Two of these pieces, slid on from opposite tips, guide an oval aluminium piston in a 68 x 32 round-ended bore and keep it from turning more than 0.5 degrees under 1.25 N m. With z = 0 at the guiding band's edge nearest the seal and x along the oval from the rod axis, the piston's groove runs from z = -0.1 to 5.7 with a 64.8 x 28.8 floor, and a slot beyond x = 24 reaches down to z = -5.3. There each piece must hold a 5 x 12 x 5 magnet centred at x = 28, z = -2.6, the 12 lying across the oval. They slide greased at up to 500 mm/s and -10 to 60 °C, and 6,000 are needed a year.

Acetal slides well on a greased bore and moulds accurately, so band and magnet holder become one injection moulding.

The band is 1.5 thick and 5.6 wide, with 0.1 end play each way in its groove. It stands 0.1 off the bore. The bore's flats end 18 from the centre, so the piston turns 0.1 / 18 rad = 0.32 degrees before the band bears. The torque then presses with 1,250 / 36 = 35 N on each side. A 1.5 mm gap separates the two halves.

A lug 16 wide reaches into the slot at the tip. Its window is 0.06 smaller than the magnet each way and grips it, with a 0.3 chamfer to start it. The lug stays 0.4 off the bore, so only the band rubs. It is 4.6 high and ends 0.7 short of the slot's floor. That leaves room for a 0.5 mm gate vestige on the free end, where it touches neither bore nor piston.

The part in CadQuery (millimetres):

```python
"""Wear ring. One of the ring's two halves, which slide on from the piston's tips. The lug's root is z = 0."""

import cadquery as cq

BORE_W, BORE_T = 68, 32  # the area of a 50 mm round piston
RING_Z, RING_GROOVE_W = 13.7, 5.8
SLOT_X = 24
SLOT_Z = 8.5
RING_T, RING_SPLIT = 1.5, 1.5
RING_GAP = 0.1  # a side; the rod's play in its guide bush, in the cylinder's rod cover, lets the ring move 0.14 or more, so the ring bears before the rod cocks
RING_END_PLAY = 0.1
LUG_W, LUG_UNDER, LUG_PLAY = 16, 0.4, 0.2
GATE_ROOM = 0.7  # between the lug's end and its seat, for a gate vestige of 0.5 and the ring's end play
LUG_H = RING_Z + RING_END_PLAY - SLOT_Z - GATE_ROOM
MAGNET_X, MAGNET_A, MAGNET_L = 28, 5, 12  # both are magnetised along the rod
MAGNET_PRESS, MAGNET_LEAD = 0.06, 0.3


def oval(over=0.0):
    """Width and thickness of the bore's outline, moved outward by over."""
    return BORE_W + 2 * over, BORE_T + 2 * over


ring = (
    cq.Workplane("XY")
    .slot2D(*oval(-RING_GAP))
    .extrude(RING_GROOVE_W - 2 * RING_END_PLAY)
    .cut(cq.Workplane("XY").slot2D(*oval(-RING_GAP - RING_T)).extrude(RING_GROOVE_W))
    .intersect(
        cq.Workplane("XY", origin=(RING_SPLIT / 2, 0, 0))
        .box(BORE_W, BORE_T, RING_GROOVE_W, centered=(False, True, False))
    )
)

# Lug at the tip, with a window that grips the magnet
lug = (
    cq.Workplane("XY")
    .slot2D(*oval(-LUG_UNDER))
    .extrude(-LUG_H)
    .intersect(
        cq.Workplane("XY", origin=(SLOT_X + LUG_PLAY, 0, -LUG_H))
        .box(BORE_W, LUG_W, LUG_H, centered=(False, True, False))
    )
    .cut(
        cq.Workplane("XY", origin=(MAGNET_X, 0, 0))
        .rect(MAGNET_A - MAGNET_PRESS, MAGNET_L - MAGNET_PRESS)
        .extrude(-LUG_H)
    )
    .faces("<Z")
    .edges("not(<X or >X or <Y or >Y)")
    .chamfer(MAGNET_LEAD)
)

result = ring.union(lug)
```
